Design the fixed axle that carries the front wheel of a tracked robot. Zero is the inner face of the aluminium housing that holds it, with distances outward.

1. The housing is 8.5 mm thick and has a reamed 12 mm hole.
2. An eccentric sleeve with a 12 mm bore sits on the axle from 8.8 mm. It is turned by hand to tighten the belt. Its bore ends at 24.5 mm, at a web 3.5 mm thick.
3. An M6 x 12 screw through that web clamps sleeve and bearings against the housing, with up to 6 kN. The axle takes this pull.
4. The wheel's load, up to 500 N, acts at 27 mm.
5. Inside the housing, a turning shaft end comes as near as 2.1 mm.
6. The axle must not work loose in the housing.
7. Quantity: 120 a year.

Two loads meet here: 500 N across the axle and 6 kN along it. The bending is greatest at the housing's outer face, 18.5 mm from the wheel's middle. There 500 × 18.5 / 168 mm³ gives 55 MPa, and the screw's pull adds 53, which together is low for C45.

The axle is turned from bar. It is 12.04 mm in the housing, a press fit, and 11.97 mm outside, so the sleeve turns on it. The press fit alone shouldn't hold 6 kN, so a head, 20 mm across and 1.6 mm thick, bears on the housing's inner face. It leaves 0.5 mm to the turning shaft.

The outer end stops at 24 mm, 0.5 mm short of the web, so the screw clamps the bearings and not the axle. The M6 thread is 10 mm deep, and the screw engages 8 mm of it.

The part in CadQuery (millimetres):

```python
"""Stub axle. Pressed into the idler housing up to its head, it carries the front wheel.

The part's z = 0 is the head's free face, 1.6 inside the housing's inner face; z points outward.
A "station" is a distance from the robot's middle plane; the housing's inner face is at 63.5.
"""

import math
import cadquery as cq

RECESS_FLOOR = 91.5
BODY_HALF = 63.5
PLATE_IN = BODY_HALF
DISC_OUT = 72
STUB_D = 12
SLIP = 0.03
PRESS = 0.02  # half the axle's interference in the housing
POINT = math.tan(math.radians(31))  # height of a drill's point over its radius

HEAD_D = 20
HEAD = 1.6
EDGE = 0.4
LENGTH = RECESS_FLOOR - 4 - (PLATE_IN - HEAD)

# M6 thread in the outer end
THREAD_D = 6
PITCH = 1
DEPTH = 10
CORE = THREAD_D - PITCH  # Diameter of the drill.
DRILLED = DEPTH + 1.7 * PITCH  # Depth of the drill's full diameter.

stub_thread = (
    cq.Workplane("XZ", origin=(0, 0, LENGTH))
    .polyline([
        (0, 0),
        (THREAD_D / 2, 0),
        (THREAD_D / 2, -DEPTH),
        (CORE / 2, -DEPTH),
        (CORE / 2, -DRILLED),
        (0, -DRILLED - POINT * CORE / 2),
    ])
    .close()
    .revolve(360, (0, 0, 0), (0, 1, 0))
)

stub = (
    cq.Workplane("XY")
    .circle(HEAD_D / 2)
    .extrude(HEAD)
    .edges("%CIRCLE")
    .chamfer(EDGE)
    .faces(">Z")
    .workplane()
    .circle(STUB_D / 2 + PRESS)
    .extrude(DISC_OUT - PLATE_IN)
    .faces(">Z")
    .workplane()
    .circle((STUB_D - SLIP) / 2)
    .extrude(RECESS_FLOOR - 4 - DISC_OUT)
    .faces(">Z")
    .edges()
    .chamfer(EDGE)
    .cut(stub_thread)
)

result = stub
```
